A roller chain drives the track of a field robot down in the mud. Design the lower half of its grease-filled enclosure. A flat plate closes the back; heights are measured from that plate, lengths from the shaft's axis along the chain's line of centres.

- Chain, wheel and chain guide stay within 44 mm of the line of centres and 20 mm of the plate.
- The wheel's hub, 57 mm in diameter, turns at 60 rpm and must pass out through the enclosure. It ends at height 38 mm.
- A rubber belt passes over the enclosure at height 30 mm, everywhere more than 60 mm from the shaft.
- The plate has M4 threads at 75 and 172 mm, each 53 mm to either side of the line.
- An upper cover slips over the last 12 mm, up to 200 mm. Its socket is 97.8 mm wide and 24.9 mm high inside.
- 40 a year.

At 40 a year, a thin box with a round end, a collar and ears suits powder printing in PA12, which needs no mould and stands up to grease.

The room inside is 92 mm wide and 22 mm high, 2 mm more than the moving parts need on each side and above. With 2.5 mm walls the outside is 97 by 24.5 mm. That slides into the upper cover's socket with 0.4 mm of play, and stays 5.5 mm under the belt.

Where the hub comes out, a rubbing seal would have to run in mud. Instead a 12 mm long collar surrounds it with a 0.8 mm gap, which grease fills. The collar rises to 34 mm, which is allowed because it lies well inside the belt's loop.

Four ears, 3 mm thick with 4.5 mm holes, reach the plate's threads outside the walls, so no screw passes through the grease. The end at 200 mm is left open for the upper cover.

CAD program (FreeCAD, mm):

```python
"""Chain guard."""

import FreeCAD as App
import Part
from FreeCAD import Vector

CLEAR = {3: 3.4, 4: 4.5, 5: 5.5, 6: 6.6, 8: 9}
SIDES = (-1, 1)
CHAIN_WHEEL_HUB = (57, 28)
CASE_R = 46
CASE_DEPTH = 22
CASE_WALL = 2.5
CASE_SPLIT = 200
CASE_EAR = (53, 3)
GUARD_EARS = (75, 172)


def rod(d, z0, z1, at=(0, 0)):
    return Part.makeCylinder(d / 2, z1 - z0, Vector(at[0], at[1], z0))


def case_room(round_end, open_end, grow):
    """The chain case's room between two places on the line of centres, grown by so much."""
    r, way = CASE_R + grow, 1 if open_end > round_end else -1
    a, b = Vector(open_end, -r, 0), Vector(round_end, -r, 0)
    c, d = Vector(round_end, r, 0), Vector(open_end, r, 0)
    back = Vector(round_end - way * r, 0, 0)
    edges = [
        Part.LineSegment(a, b).toShape(),
        Part.Arc(b, back, c).toShape(),
        Part.LineSegment(c, d).toShape(),
        Part.LineSegment(d, a).toShape(),
    ]
    return Part.Face(Part.Wire(edges)).extrude(Vector(0, 0, CASE_DEPTH + grow))


def case_ears(places):
    reach, thick = CASE_EAR
    width = 2 * reach + 9
    ears = []
    for x in places:
        ear = Part.makeBox(14, width, thick, Vector(x - 7, -width / 2, 0))
        ear = ear.makeFillet(4, [e for e in ear.Edges if abs(e.Length - thick) < 1e-6])
        for s in SIDES:
            ear = ear.cut(rod(CLEAR[4], 0, thick, (x, s * reach)))
        ears.append(ear)
    return ears


bore = CHAIN_WHEEL_HUB[0] + 1.6
part = case_room(0, CASE_SPLIT, CASE_WALL)
part = part.multiFuse(case_ears(GUARD_EARS) + [rod(bore + 2 * CASE_WALL, CASE_DEPTH, CASE_DEPTH + 12)])
part = part.cut(case_room(0, CASE_SPLIT, 0))
part = part.cut(rod(bore, 0, CASE_DEPTH + 12))

result = part.removeSplitter()
Part.show(result)
```
